A video module in a vented drone body gives off 0.9 W and has too little surface of its own. A spreader on top of it should carry the heat to the air. Datum: the module's centre, x across, y toward the tail, millimetres.

- Module: 17 × 25 board with a flat screening can, 13 × 14, at its centre. The spreader is taped to the can.
- Two ABS bosses pass up through it at (6, 10) and (−6, −10), 3.15 across.
- A sloping roof limits it to x = ±9.3 and y = −20.5 to 16, with rounded corners, and 0.5 in height.
- Air up to 40 °C.
- As light as possible, and cheap at 50,000 a year.

Surface does the cooling here, so the plate fills most of the room under the roof: 18 × 33 mm, reaching from y = −20 to 13. The module lies close beneath, and with the rotors at rest the thin layer of air between the two carries almost nothing away. What counts is the plate's top, its underside beyond the module, and the module's underside: 575 + 168 + 425 mm², about 12 cm². At 12 W/m²K the rise is 0.9 / (0.0012 × 12) = 63 K, or about 103 °C in the hottest room. That is an estimate to be tested.

Such heat would soften the ABS bosses, and the roof leaves no room for a plate large enough to prevent it. So the controller must switch the video off once the rotors have stood still for two minutes, and the test must show that this is soon enough.

Half-hard aluminium 1050-H14 conducts well and weighs little. At 0.3 mm thick the plate comes to 575 mm² × 0.3 mm × 0.0027 g/mm³ = 0.47 g. It stays flat, so one stroke of a compound die pierces and blanks it.

Two 3.5 mm holes slip over the bosses with almost 0.2 mm all round. The corners have a 1 mm radius.

CAD program (CadQuery, mm):

```python
"""Heat spreader. Taped to the video module's can and placed by the canopy's bosses. With it the module's 0.9 W leave from about 12 cm2: an estimated 103 C if it runs on in still air of 40 C."""

import cadquery as cq

PAD_R = 1
VIDEO_SCREW = (6, 10)
SPREADER_W, SPREADER_FRONT, SPREADER_BACK, SPREADER_T, SPREADER_HOLE = 18, -20, 13, 0.3, 3.5
VIDEO_SCREWS = [(side * VIDEO_SCREW[0], side * VIDEO_SCREW[1]) for side in (1, -1)]

plate = (
    cq.Workplane("XY")
    .center(0, (SPREADER_FRONT + SPREADER_BACK) / 2)
    .rect(SPREADER_W, SPREADER_BACK - SPREADER_FRONT)
    .extrude(SPREADER_T)
    .edges("|Z")
    .fillet(PAD_R)
)
holes = cq.Workplane("XY").pushPoints(VIDEO_SCREWS).circle(SPREADER_HOLE / 2).extrude(SPREADER_T)

result = plate.cut(holes)
```
